Could you take the upper lip of our robot's face? It has to smile and frown, and survive being pinched by children.

It hangs on three pins, each 3 mm thick with a 4.4 mm head, which is 2.4 mm long and tapers over its front 1.2 mm. The middle pin is fixed to the face; call its tip zero. The corner pins' tips are 34 mm to either side, 1 mm lower and 2 mm further back. Each corner pin swings on a crank whose axis is 20 mm from the middle and level with the pin, at a radius of 14 mm, 45° up and down. The pins don't turn with the lip, so it must let them rotate.

The face's skin lies about 8 mm behind the middle tip and 9 mm behind the corner tips. The lip should come off without tools. Outdoor use, two a year.

It must bend with every smile and come off by hand, so it is silicone, coloured through and pressed in a mould that parts along the back.

The lip is a half-round bead, 88 mm long. It is up to 13 mm high, 9 mm thick in the middle and up to 11 mm near the corner pins, and thins toward both ends. Its back follows a radius of 165 mm and stays about 1.5 to 2 mm off the skin, so that it can slide.

Three headed sockets button over the pins. The middle one is 0.1 mm tight all round and holds the lip in place. The corner ones have 0.05 mm of play, so the pins can rotate.

The corners are thick for the sake of pinching, because the front edge of the corner pins' heads can cut through a thin cover. At 9 mm thick and 10 mm high, centred 0.5 mm above the pin, the bead would have only about 0.4 mm of silicone there. So it is 11 mm thick and 11 mm high round these pins, and centred on their height (rows ±35: 24, 5.5, 11). That leaves about 1.7 mm over the heads.

At full swing a corner pin is 31 to 32 mm from the middle one, against 34 mm at rest. The lip is therefore bent and slightly squeezed, never stretched, which spares the sockets.

CAD program (FreeCAD, mm):

```python
"""Upper lip, drawn where it sits in the head: x across, -y out of the face, z up. The middle pin's tip, the brief's zero, is at (0, -117.5, 25)."""

import math
import FreeCAD as App
import Part
from FreeCAD import Vector

X, Y, Z = Vector(1, 0, 0), Vector(0, 1, 0), Vector(0, 0, 1)
LIP_X, LIP_CRANK, LIP_Z, LIP_SERVO_Y = 20, 14, 24, -88
UPPER_LIP = (165, (0, 53.5), [(-44, 27, 1.5, 3), (-35, 24, 5.5, 11), (-14, 26, 6.5, 9), (0, 25, 5.6, 9), (14, 26, 6.5, 9), (35, 24, 5.5, 11), (44, 27, 1.5, 3)])  # thickest over the corner pins' heads, which would cut through a thin cover


def faired(rows, key):
    """The row at key, on curves through the rows that never overshoot them."""
    k = min(max(sum(r[0] <= key for r in rows) - 1, 0), len(rows) - 2)
    rate = lambda i: [(v - u) / (rows[i + 1][0] - rows[i][0]) for u, v in zip(rows[i], rows[i + 1])]
    slope = lambda i: [2 * p * q / (p + q) if p * q > 0 else 0 for p, q in zip(rate(max(i - 1, 0)), rate(min(i, len(rows) - 2)))]
    h = rows[k + 1][0] - rows[k][0]
    t = (key - rows[k][0]) / h
    return [(1 + 2 * t) * (1 - t) ** 2 * a + t * (1 - t) ** 2 * h * p + t * t * (3 - 2 * t) * b + t * t * (t - 1) * h * q for a, b, p, q in zip(rows[k], rows[k + 1], slope(k), slope(k + 1))][1:]


def spread(first, last, count):
    return [first + (last - first) * k / count for k in range(count + 1)]


LIP_PIN = 27.5  # how far the lip's pins reach from the servo
PIN_D, PIN_HEAD = 3, 4.4


def lip_pin(tip, play=0):
    """A pin 14 long whose tip is at this place, facing -y; the lip is buttoned over its head."""
    r, head = PIN_D / 2 + play, PIN_HEAD / 2 + play
    points = [(0, -14), (r, -14), (r, -2.4), (head, -2.2), (head, -1.2), (0.6 * head, play), (0, play)]
    profile = Part.makePolygon([tip + X * u - Y * v for u, v in points + points[:1]])
    return Part.Face(profile).revolve(tip, Y, 360)


def lip_peg():
    radius, (_, centre), rows = UPPER_LIP
    return Vector(0, centre - radius, rows[3][1])


def middle_pin(play=0):
    return lip_pin(lip_peg() - Y * 6, play)


def soft_back(feature):
    radius, (cx, cy), rows = feature
    return Part.makeCylinder(radius, 120, Vector(cx, cy, rows[0][1] - 60))


def soft_feature(feature):
    """A half-round bead of silicone along the face."""
    radius, (cx, cy), rows = feature
    sections = []
    for x in spread(rows[0][0], rows[-1][0], 16):
        z, high, thick = faired(rows, x)
        centre = Vector(x, cy - math.sqrt(radius ** 2 - (x - cx) ** 2) + 0.5, z)
        ellipse = Part.Ellipse(centre - Y * (thick + 0.5), centre - Z * high, centre)
        sections.append(Part.Wire(ellipse.toShape()))
    bead = Part.makeLoft(sections, True, False, False, 8)
    return bead.cut(soft_back(feature))


def lip_sockets():
    """The corners turn on their pins; the middle grips its peg."""
    return [lip_pin(Vector(s * (LIP_X + LIP_CRANK), LIP_SERVO_Y - LIP_PIN, LIP_Z), 0.05) for s in (1, -1)] + [middle_pin(-0.1)]


def make_lip():
    lip = soft_feature(UPPER_LIP)
    for socket in lip_sockets():
        lip = lip.cut(socket)
    return lip


result = make_lip()
Part.show(result)
```
